Please design the rod-end cover of an 80 mm air cylinder, 20,000 a year. Datum: its face on the barrel's end, z outward.

- Barrel: 80 bore, 86 outside, sealed on the cover by a 76 x 2 O-ring.
- Four nuts on a 72 mm square bear at z = 32 and pull 7 kN each, 11 kN hot. Sleeves 14.2 mm, 24 deep; hexagons 19 across flats.
- Mounting plate at z = 41.5, centred on a 45 d11 boss.
- 25 mm rod, in a 25 x 32 x 25 bush and a 25 x 35 x 10.7 snap-in seal. Its full diameter ends at z = 77 when retracted.
- A pressed-in disc, 73.08 mm, the holder of the cushion's seal, fills z = -7 to 1.5; its 4 mm bypass hole is at x 15, y -22.5.
- A 34 mm cushion sleeve enters to z = 24.
- An M8 x 1 needle with a 10.9 mm head and a cone from 5 to 2.5 mm throttles the bypass. It must stay captive.
- G3/8 port; 10 bar, 15 on test; -20 to 80 °C.

The nuts pull 50.9 mm from the axis, but the barrel bears no further out than 43 mm, so the cover is bent at each corner. Ribs about 8 mm wide at the foot run from the boss to the lugs and flare into them.

At 20,000 a year this shape is die-cast in A380, then turned, milled and drilled. It parts at z = 12, with 1.5° of draft on ribs and lugs outward and 2.5° toward the barrel. A recess round the central pocket keeps the walls even there, and a cast duct joins port and pocket.

The nose is cored from both ends. Cast solid from z = 34 to its end, it would be about 45 mm thick, and such a lump shrinks porous just where the seats of bush and seal are cut. So the die has a core pin from the pocket to z = 58, 30 mm at its tip, and one from the nose's end to z = 62, 33 mm at its tip, both with 1° of draft. They leave walls of 5.6 to 7.6 mm, a 4 mm web that the rod's hole is bored through, and 0.6 to 1 mm to turn off the walls of the seats.

The spigot is turned to 79.82 mm, because the pressed-in disc swells it. The bush goes in from the barrel's side against a shoulder at z = 59. The seal's seat is 13 mm deep, with a groove for its bead. The nose ends at z = 74.5, so the seal stays on the full rod.

The needle's cone shuts on a 4 mm hole. Three lugs staked inside the mouth keep the needle in.

The part in CadQuery (millimetres):

```python
"""Front cover."""

from math import hypot, radians, tan
import cadquery as cq

BORE = 80
TIE_PITCH = 72
COLLAR_D = 44.8
FRONT_COLLAR = 6
PORT_THREAD = 16.66
EDGE = 0.5  # usual chamfer
DRILL_POINT = 140
HEAD_H = 9.5
PARTING, OUTER_DRAFT, INNER_DRAFT, CAST_R = 12, 1.5, 2.5, 0.8
STOCK = 0.4  # on cast faces that are machined
DISC_D, RIM_H, DOME_H = 87, 12.5, 16
LUG_D, LUG_H, LUG_HOLE, LUG_BLEND = 22.5, 32, 14.5, 1
FLUTE_R, FLUTE_W, FLUTE_TURN, FLUTE_H = 11.5, 9, -8, 17  # a flute in the lug holes beside the pad thins the wall there
RIB_T, RIB_BLEND, RIB_END = 8, 4.5, 6.5  # the ribs carry the tie rods' pull, and flare into the lugs
BOSS_D, BOSS_DRAFT = 46, 1  # where the ribs end
NOSE_D, NOSE_OUT = 44, 33
BUSH_PIN_D, BUSH_PIN_END, SEAL_PIN_D, SEAL_PIN_END = 30, 58, 33, 62  # tips of the die's core pins, drafted as the boss is: a solid nose would be porous at the seats
PAD_W, PAD_OUT, PAD_H, PAD_R, PAD_BLEND = 53, 48, 20, 1.5, 5
GAP_X, GAP_Y, GAP_W, GAP_L, GAP_H = 2.9, -33.5, 5.5, 21, 14  # a cored gap behind the pad's face leaves 4 of wall round port and needle
PORT_X, PORT_Z, PORT_BOSS_D, PORT_MOUTH = -12, 12, 23.5, 17.4
PORT_DRILL, PORT_DRILL_L, PORT_THREAD_L = 15.25, 19, 15.5  # 12 of full thread
NEEDLE_X, NEEDLE_Z, NEEDLE_BORE, NEEDLE_MOUTH = 15, 11, 11, 12.4
NEEDLE_BORE_L, NEEDLE_TAP_L, CHAMBER_D, CHAMBER_L = 15.5, 26.5, 7, 28
SEAT_D, SEAT_L, BYPASS_D, BYPASS_Y = 4, 42, 3, -22.5
STAKES, STAKE_TURN, STAKE_ARC, STAKE_DENT, STAKE_IN, STAKE_L = 3, 75, 40, 1.3, 0.55, 2.5  # three lugs, staked down inside the mouth, keep the needle in
SPIGOT_D, SPIGOT_L, SPIGOT_LEAD = 79.82, 7, 1  # as turned; the seal holder swells it to a slip fit in the barrel
RING_GROOVE_D = 76.8
RING_GROOVE_W = 2.7
RING_GROOVE_AT = 1.8
POCKET_D = 37
POCKET_DRAFT = 1.5
POCKET_R = 1.5
HUB_D, CORE_D, CORE_X, CORE_H, CORE_R, CORE_DRAFT = 46, 71.5, 21, 11, 1.2, 2  # a recess behind the seal holder keeps the walls even; it is open to the port, not to the cushion
DUCT_X, DUCT_Y, DUCT_H = -7, -30, 20  # a cast duct joins port and pocket
WELL_X, WELL_Y, WELL_D, WELL_H = 23.2, -24.2, 4, 16  # deepens the recess where rib and pad meet
BUSH_L = 25
BUSH_AT = 34
BUSH_LEAD = 1
THROAT_D = 26
BUSH_SEAT_D = 31.98
WIPER_D = 35
WIPER_L = 13
WIPER_LEAD = 2
WIPER_LEAD_ANGLE = 25
BEAD_D, BEAD_W, BEAD_AT, BEAD_RAMP = 37.5, 1.5, 3.5, 2.2  # the groove for its bead; a 30 degree ramp lets the lip out of it
HOLDER_D = 73
HOLDER_FLOOR = 1.5
BARREL_D = 86
NEEDLE_THREAD = 8


def lean(length, angle):
    return length * tan(radians(angle))


def point(d):
    """Length of a drill's point."""
    return lean(d / 2, 90 - DRILL_POINT / 2)


COLLAR_TOP = LUG_H + HEAD_H + FRONT_COLLAR
FRONT_L = LUG_H + HEAD_H + NOSE_OUT
CORNERS = [(x * TIE_PITCH / 2, y * TIE_PITCH / 2) for x, y in ((1, 1), (-1, 1), (-1, -1), (1, -1))]
# Half section planes: x is the radius, y points out of the pad
PORT = cq.Plane((PORT_X, -PAD_OUT, PORT_Z), (1, 0, 0), (0, 0, -1))
NEEDLE = cq.Plane((NEEDLE_X, -PAD_OUT, NEEDLE_Z), (1, 0, 0), (0, 0, -1))
BEYOND = 2 * TIE_PITCH  # a diameter clear of the lugs


class Corners(cq.selectors.Selector):
    """The corners of a sketch whose x and y pass a test."""

    def __init__(self, test):
        self.test = test

    def filter(self, objectList):
        return [v for v in objectList if self.test(v.X, v.Y)]


def turned(*points, on="XZ", rounded=None, arc=360):
    """A solid through (diameter, z) points, revolved about the y axis of a plane; rounded: {point: radius}."""
    profile = cq.Sketch().polygon([(d / 2, z) for d, z in (*points, points[0])])
    for (d, z), radius in (rounded or {}).items():
        profile = profile.reset().vertices(cq.selectors.NearestToPointSelector((d / 2, z, 0))).fillet(radius)
    return cq.Workplane(on).placeSketch(profile).revolve(arc, (0, 0, 0), (0, 1, 0))


def band(inner, outer, z, width, on="XZ", arc=360):
    """A groove or a plain ring."""
    return turned((inner, z), (outer, z), (outer, z + width), (inner, z + width), on=on, arc=arc)


def drilled(d, depth, on):
    """A drilled hole below a plane."""
    return turned((0, 0), (d, 0), (d, -depth), (0, -depth - point(d)), on=on)


def countersunk(d, on):
    return turned((0, 0), (d, 0), (0, -d / 2), on=on)


def pocket_d(z):
    return POCKET_D - 2 * lean(z - HOLDER_FLOOR, POCKET_DRAFT)


def core(outline, height):
    """A drafted recess with a rounded floor."""
    return cq.Workplane("XY").placeSketch(outline).extrude(height, taper=CORE_DRAFT).faces(">Z").edges().fillet(CAST_R)


def deep_cores():
    """Duct, well and flutes: cored from the barrel's side to above the parting."""
    duct = (
        cq.Sketch()
        .polygon([(DUCT_X, DUCT_X), (DUCT_Y, DUCT_Y), (DUCT_X, DUCT_Y), (DUCT_X, DUCT_X)])
        .circle(CORE_D / 2 - STOCK, mode="i")
        .reset().vertices().fillet(CORE_R)
    )
    well = cq.Sketch().circle(WELL_D / 2)
    flute = (
        cq.Sketch()
        .push([(-FLUTE_R, 0)]).rect(2 * FLUTE_R, FLUTE_W)
        .reset().circle(FLUTE_R, mode="i")
        .reset().vertices().fillet(CORE_R)
    )
    right = (
        core(flute, FLUTE_H + 2 * STOCK)
        .rotate((0, 0, 0), (0, 0, 1), -FLUTE_TURN)
        .translate((*CORNERS[3], -2 * STOCK))
    )
    return [core(duct, DUCT_H), core(well, WELL_H).translate((WELL_X, WELL_Y, 0)), right, right.mirror("YZ")]


def at_foot(edge):
    """Whether an edge runs where boss, ribs and lugs stand on the disc."""
    box = edge.BoundingBox()
    round_disc = edge.geomType() == "CIRCLE" and edge.radius() > TIE_PITCH / 2
    seam = max(box.ymax, -box.ymin) < 0.01
    return box.zmin > PARTING and box.zmax < DOME_H and not round_disc and not seam


def cover_casting():
    """The cover as it is cast, with stock on the faces that are machined."""
    diagonal = hypot(*CORNERS[0])
    pad_front = PAD_OUT + 2 * STOCK
    rib_top = LUG_H + STOCK + RIB_BLEND
    inner_face, ledge = -SPIGOT_L - STOCK, HOLDER_FLOOR - STOCK
    parting = cq.Workplane("XY", origin=(0, 0, PARTING))

    pad_plan = (
        cq.Sketch()
        .polygon([(0, 0), (-PAD_W / 2, -PAD_W / 2), (-PAD_W / 2, -pad_front), (PAD_W / 2, -pad_front), (PAD_W / 2, -PAD_W / 2), (0, 0)])
        .push(CORNERS[2:]).circle(LUG_D / 2)
        .clean()
        .reset().vertices(Corners(lambda x, y: -PAD_OUT < y < -TIE_PITCH / 2 - LUG_BLEND)).fillet(LUG_BLEND)
        .reset()
    )
    skyline = (  # level over the needle, higher over the port
        cq.Sketch()
        .push([(0, PAD_H / 2)]).rect(TIE_PITCH, PAD_H)
        .reset().push([(PORT_X, PORT_Z)]).circle(PORT_BOSS_D / 2)
        .reset().push([((PORT_X - TIE_PITCH / 2) / 2, PORT_Z)]).rect(TIE_PITCH / 2 + PORT_X, PORT_BOSS_D)
        .clean()
        .reset().vertices(cq.selectors.NearestToPointSelector((0, PAD_H, 0))).fillet(PAD_BLEND)
    )
    pad = (
        parting.placeSketch(pad_plan).extrude(LUG_H - PARTING, taper=OUTER_DRAFT)
        .intersect(cq.Workplane("XZ").placeSketch(skyline).extrude(2 * pad_front))
    )
    pad = (
        pad.edges("|Y")
        .filter(lambda e: e.Center().z > DOME_H and abs(abs(e.Center().x) - PAD_W / 2) < 1 and e.Center().y < -TIE_PITCH / 2)
        .fillet(PAD_R)
    )

    recess = (  # round the pocket, as far as the pad
        cq.Sketch()
        .circle(CORE_D / 2)
        .circle(HUB_D / 2, mode="s")
        .push([(0, -CORE_D / 2)]).rect(2 * CORE_X, CORE_D, mode="s")
        .clean()
        .reset().vertices(Corners(lambda x, y: y < -1)).fillet(CORE_R)
    )
    gap = (
        cq.Sketch()
        .rect(GAP_W, GAP_L - GAP_W)
        .push([(0, (GAP_L - GAP_W) / 2), (0, (GAP_W - GAP_L) / 2)]).circle(GAP_W / 2)
        .clean()
    )

    # Boss, ribs and lugs, drafted outward from the parting line
    star_plan = (
        cq.Sketch()
        .circle(BOSS_D / 2 + lean(rib_top - PARTING, OUTER_DRAFT))
        .rect(2 * diagonal, RIB_T, 45)
        .rect(2 * diagonal, RIB_T, -45)
        .push(CORNERS).circle(LUG_D / 2)
        .clean()
        .reset().vertices(Corners(lambda x, y: TIE_PITCH / 2 < hypot(x, y) < diagonal - RIB_T)).fillet(RIB_END)
        .reset().vertices(Corners(lambda x, y: hypot(x, y) < TIE_PITCH / 2 and abs(x * y) > 1)).fillet(RIB_BLEND)
    )
    star = parting.placeSketch(star_plan).extrude(rib_top - PARTING, taper=OUTER_DRAFT)

    # Disc, lugs and pad, drafted toward the barrel
    skirt_plan = (
        pad_plan.copy()
        .circle(DISC_D / 2)
        .push(CORNERS[:2]).circle(LUG_D / 2)
        .clean()
        .reset().vertices(Corners(lambda x, y: abs(hypot(x, y) - DISC_D / 2) < 0.01 and abs(x * y) > 1)).fillet(LUG_BLEND)
    )
    skirt = (
        cq.Workplane("XY", origin=(0, 0, -PARTING))
        .placeSketch(skirt_plan).extrude(PARTING + STOCK, taper=INNER_DRAFT)
        .mirror("XY")
    )

    # The disc's shallow cone, blended into boss and ribs
    rim = (DISC_D, RIM_H)
    casting = turned((0, PARTING), (BEYOND, PARTING), (BEYOND, RIM_H), rim, (BOSS_D, DOME_H), (0, DOME_H), rounded={rim: DISC_D / 4})
    casting = casting.union(star).edges().filter(at_foot).fillet(CAST_R)
    casting = casting.intersect(parting.circle(DISC_D / 2).extrude(rib_top - PARTING, taper=OUTER_DRAFT))
    casting = casting.union(star).union(pad)
    foot = (BOSS_D + 2 * STOCK, LUG_H + STOCK)
    casting = casting.cut(turned(foot, (BEYOND, foot[1]), (BEYOND, FRONT_L), (foot[0], FRONT_L), rounded={foot: RIB_BLEND + STOCK}))
    boss = cq.Workplane("XY", origin=(0, 0, rib_top)).circle(BOSS_D / 2).extrude(FRONT_L + STOCK - rib_top, taper=BOSS_DRAFT)
    casting = casting.union(boss).union(skirt)

    # Spigot, the holder's seat, cushion pocket, the nose's core pins and recesses
    root = (BORE + 2 * STOCK + 2 * lean(SPIGOT_L, OUTER_DRAFT), -STOCK)
    casting = casting.union(
        turned((0, inner_face), (BORE + 2 * STOCK, inner_face), root, (BARREL_D - 2, -STOCK), (BARREL_D - 2, 0), (0, 0), rounded={root: CAST_R})
    )
    seat, floor = HOLDER_D - STOCK, (pocket_d(BUSH_AT), BUSH_AT)
    bush_pin, seal_pin = (BUSH_PIN_D, BUSH_PIN_END), (SEAL_PIN_D, SEAL_PIN_END)
    nose_end = FRONT_L + 2 * STOCK  # just clear of the casting
    casting = casting.cut(
        turned((0, inner_face), (seat, inner_face), (seat - 2 * lean(ledge - inner_face, CORE_DRAFT), ledge), (pocket_d(ledge), ledge), floor,
               (BUSH_PIN_D + 2 * lean(BUSH_PIN_END - BUSH_AT, BOSS_DRAFT), BUSH_AT), bush_pin, (0, BUSH_PIN_END),
               rounded={floor: POCKET_R, bush_pin: CAST_R})
    )
    casting = casting.cut(
        turned((0, SEAL_PIN_END), seal_pin, (SEAL_PIN_D + 2 * lean(nose_end - SEAL_PIN_END, BOSS_DRAFT), nose_end), (0, nose_end),
               rounded={seal_pin: CAST_R})
    )
    for recessed in (core(recess, CORE_H), *deep_cores()):
        casting = casting.cut(recessed)
    return casting.cut(core(gap, GAP_H).rotate((0, 0, 0), (1, 0, 0), 180).translate((GAP_X, GAP_Y, PAD_H)))


cover = cover_casting()

# Centring collar and the tops of ribs and lugs
foot = (COLLAR_D, LUG_H)
cover = cover.cut(
    turned(foot, (BEYOND, LUG_H), (BEYOND, 2 * FRONT_L), (0, 2 * FRONT_L), (0, FRONT_L), (NOSE_D - 2 * EDGE, FRONT_L), (NOSE_D, FRONT_L - EDGE),
           (NOSE_D, COLLAR_TOP + (COLLAR_D - NOSE_D) / 2), (COLLAR_D, COLLAR_TOP), rounded={foot: RIB_BLEND})
)

# Barrel face, spigot with its O-ring groove, and the holder's seat
cover = cover.cut(
    turned((SPIGOT_D, 0), (BEYOND, 0), (BEYOND, -FRONT_L), (0, -FRONT_L), (0, -SPIGOT_L), (SPIGOT_D - 2 * EDGE, -SPIGOT_L), (SPIGOT_D, SPIGOT_LEAD - SPIGOT_L))
)
cover = cover.cut(band(RING_GROOVE_D, BORE, RING_GROOVE_AT - SPIGOT_L, RING_GROOVE_W))
cover = cover.cut(band(0, HOLDER_D, -SPIGOT_L, SPIGOT_L + HOLDER_FLOOR))

# Tie rod holes and the pad's face
cover = cover.cut(cq.Workplane("XY", origin=(0, 0, -SPIGOT_L)).pushPoints(CORNERS).circle(LUG_HOLE / 2).extrude(FRONT_L))
cover = cover.cut(cq.Workplane("XZ", origin=(0, -PAD_OUT, 0)).rect(BEYOND, BEYOND).extrude(PAD_OUT))

# G3/8 port, drilled into the duct
for tool in (countersunk(PORT_MOUTH, PORT), band(0, PORT_THREAD, -PORT_THREAD_L, PORT_THREAD_L, PORT), drilled(PORT_DRILL, PORT_DRILL_L, PORT)):
    cover = cover.cut(tool)

# Needle bore, thread, chamber and seat, and the bypass from the piston's side
for tool in (countersunk(NEEDLE_MOUTH, NEEDLE), drilled(NEEDLE_BORE, NEEDLE_BORE_L, NEEDLE), band(0, NEEDLE_THREAD, -NEEDLE_TAP_L, NEEDLE_TAP_L, NEEDLE),
             drilled(CHAMBER_D, CHAMBER_L, NEEDLE), drilled(SEAT_D, SEAT_L, NEEDLE)):
    cover = cover.cut(tool)
cover = cover.cut(cq.Workplane("XY", origin=(NEEDLE_X, BYPASS_Y, 0)).circle(BYPASS_D / 2).extrude(NEEDLE_Z))

# Bush seat, throat and wiper seat
cover = cover.cut(
    turned((0, BUSH_AT), (BUSH_SEAT_D + BUSH_LEAD, BUSH_AT), (BUSH_SEAT_D, BUSH_AT + BUSH_LEAD), (BUSH_SEAT_D, BUSH_AT + BUSH_L), (0, BUSH_AT + BUSH_L))
)
cover = cover.cut(cq.Workplane("XY").circle(THROAT_D / 2).extrude(2 * FRONT_L))
floor, bead = FRONT_L - WIPER_L, FRONT_L - BEAD_AT
cover = cover.cut(
    turned((0, floor), (WIPER_D, floor), (WIPER_D, bead - BEAD_W - BEAD_RAMP), (BEAD_D, bead - BEAD_W), (BEAD_D, bead), (WIPER_D, bead),
           (WIPER_D, FRONT_L - WIPER_LEAD), (WIPER_D + 2 * lean(WIPER_LEAD, WIPER_LEAD_ANGLE), FRONT_L), (0, FRONT_L))
)

# The needle's stakes
stake = band(NEEDLE_BORE - 2 * STAKE_IN, NEEDLE_BORE + STAKE_IN, -STAKE_L, STAKE_L - STAKE_DENT, NEEDLE, STAKE_ARC)
dent = band(NEEDLE_BORE - 2 * STAKE_IN, NEEDLE_MOUTH, -STAKE_DENT, STAKE_DENT, NEEDLE, STAKE_ARC)
for k in range(STAKES):
    turn = (NEEDLE_X, 0, NEEDLE_Z), (NEEDLE_X, 1, NEEDLE_Z), STAKE_TURN + k * 360 / STAKES
    cover = cover.union(stake.rotate(*turn)).cut(dent.rotate(*turn))

result = cover
```
